We need the front foot of a laboratory balance, which is also the wheel that levels it. There are two per balance, so 6,000 a year. Users turn it with their fingers, on a bench that is wiped with water or 70% ethanol.

Heights are from the bench, with everything screwed home. The wheel turns an M6 x 20 hexagon screw that points upward on its axis. The screw's head is 10 mm across flats and 4 mm thick, with its bearing face at 5.2 mm. The thread runs in a bed between 14 and 20 mm, and the foot must move down by at least 4 mm.

A lock wheel sits on the same screw with its underside at 7 mm. It needs half a turn, 0.5 mm, to come loose.

If the balance rocks on two feet, each carries 5.7 x 9.81 / 2 = 28 N.

The screw's head has to turn with the wheel for good, so I mould PA6 round it. The hexagon carries the torque, and 1.2 mm of plastic below the head and 1.3 mm above it hold it both ways.

Only the hub, 17 mm across, stands on the bench; the rim ends 0.5 mm higher. That keeps friction at a small radius. The thread takes about 0.2 x 28 x 6 = 34 N mm and the bench 0.3 x 28 x 5.6 = 47 N mm. On a wheel of 51 mm this is 81 / 25.5 = 3.2 N at the rim, where 20 ribs give grip.

The rim's top is at 5.5 mm and the hub's at 6.5 mm, which leaves the lock wheel its 0.5 mm. With the foot 5 mm out, the screw's tip is still at 20.2 mm, so the whole depth of the bed holds it.

CAD program (FreeCAD, mm):

```python
"""Levelling wheel."""

import FreeCAD as App
import Part
from FreeCAD import Vector
from math import cos, pi, radians, sin, tan

DRAFT = 1
FLIP = App.Rotation(Vector(0, 1, 0), 180)
WHEEL_D = 51
WHEEL_T = 5.5
WHEEL_RIBS = 20
STUD_Z = 5.2


def peg(at, d, z0, z1, angle=DRAFT):
    """A round boss or core pin that narrows from z0 to z1; a negative angle widens it."""
    h, base, axis = abs(z1 - z0), Vector(*at, z0), Vector(0, 0, z1 - z0)
    if angle:
        return Part.makeCone(d / 2, d / 2 - h * tan(radians(angle)), h, base, axis)
    return Part.makeCylinder(d / 2, h, base, axis)


def ribbed_rim(z0, z1):
    """A wheel's rim with its grip ribs, open from z0 toward z1."""
    rib = peg((WHEEL_D / 2, 0), 2, z0, z1)
    ribs = [rib.rotated(Vector(0, 0, 0), Vector(0, 0, 1), i * 360 / WHEEL_RIBS) for i in range(WHEEL_RIBS)]
    rim = peg((0, 0), WHEEL_D, z0, z1).multiFuse(ribs).removeSplitter()
    return rim.cut(peg((0, 0), WHEEL_D - 5, z1, z0 + (2.5 if z1 > z0 else -2.5)))


def hexagon(across, h):
    r = across / 2 / cos(pi / 6)
    points = [Vector(r * cos(i * pi / 3), r * sin(i * pi / 3), 0) for i in range(6)]
    return Part.Face(Part.makePolygon(points + points[:1])).extrude(Vector(0, 0, h))


def make_hex_bolt(d, length):
    return hexagon(10, 4).fuse(peg((0, 0), d, 0, -length, 0))


wheel = ribbed_rim(WHEEL_T, 0.5).multiFuse([
    peg((0, 0), 17, WHEEL_T, 0),
    peg((0, 0), 15, WHEEL_T, WHEEL_T + 1, 10),
]).removeSplitter()

bolt = make_hex_bolt(6, 20)
bolt.Placement = App.Placement(Vector(0, 0, STUD_Z), FLIP)
wheel = wheel.cut(bolt).removeSplitter()

result = wheel
Part.show(result)
```
